In a robot joint, a crossed roller bearing sits in a rotating aluminium carrier. This part keeps the bearing in and holds the grease seal. Distances are in mm from the bearing's outer face.

- Bearing: outer ring 65 outside and 52.4 inside. The inner ring, 51.8 outside, stands still and must not be touched.
- Carrier: internal thread 67 × 0.75, from 0.9 to 3.5. Behind it a relief, 67.3 in diameter, reaches past the bearing's outer face.
- Seal: 45 × 52 × 3, pressed in, from 0.4 to 3.4, concentric with the bearing.
- A fixed housing face lies at 4.0; keep clear of it.
- The arm tilts the bearing with up to 107 N m.
- The part must come out again for repair, and only its outer face can be reached.
- Quantity: 800 a year.

The carrier's thread suggests a threaded ring, and the seal can sit in its bore. That gives a ring 67 mm outside, 52 inside and 3.5 thick, half a millimetre clear of the fixed face.

Tilting tries to lift the bearing with about 4 × 107 / 0.0605 = 7.1 kN. On roughly 2.2 mm of full thread, half of it solid, that is 7,100 / 232 = 31 MPa in shear. Aluminium is enough, and 7075 keeps the fine thread crisp. Two dry aluminium threads gall, so the ring goes in wet with threadlocker.

I turn it from tube, since bar would mostly become chips. The inner face is relieved by 0.3 mm inside 56 mm diameter, so that it presses only on the bearing's outer ring. Four 1.5 mm holes, 2 deep, take a pin spanner from the open side.

The part in CadQuery (millimetres):

```python
"""Large lock ring. Z points inward: the ring's open face lies at 2.5, and the bearing's outer face, the brief's zero, at 6."""

import cadquery as cq

RING_FROM = 2.5
BEARING_FROM = 6
SPANNER_HOLE = 1.5

roller = (40, 65, 10)
seal = (45, 52)
throat = 56
lock = roller[1] + 2

ring = (
    cq.Workplane("XY", origin=(0, 0, RING_FROM))
    .circle(lock / 2)
    .extrude(BEARING_FROM - RING_FROM)
    .edges("%CIRCLE")
    .chamfer(0.4)
)

bore = (
    cq.Workplane("XY", origin=(0, 0, RING_FROM))
    .circle(seal[1] / 2)
    .extrude(BEARING_FROM - RING_FROM)
)
ring = ring.cut(bore)
ring = ring.faces("<Z").edges(cq.selectors.RadiusNthSelector(0)).chamfer(0.2)

recess = (
    cq.Workplane("XY", origin=(0, 0, BEARING_FROM - 0.3))
    .circle(throat / 2)
    .extrude(0.3)
)

spanner_holes = (
    cq.Workplane("XY", origin=(0, 0, RING_FROM))
    .polarArray((lock + seal[1]) / 4, 0, 360, 4)
    .circle(SPANNER_HOLE / 2)
    .extrude(2)
)

result = ring.cut(recess).cut(spanner_holes)
```
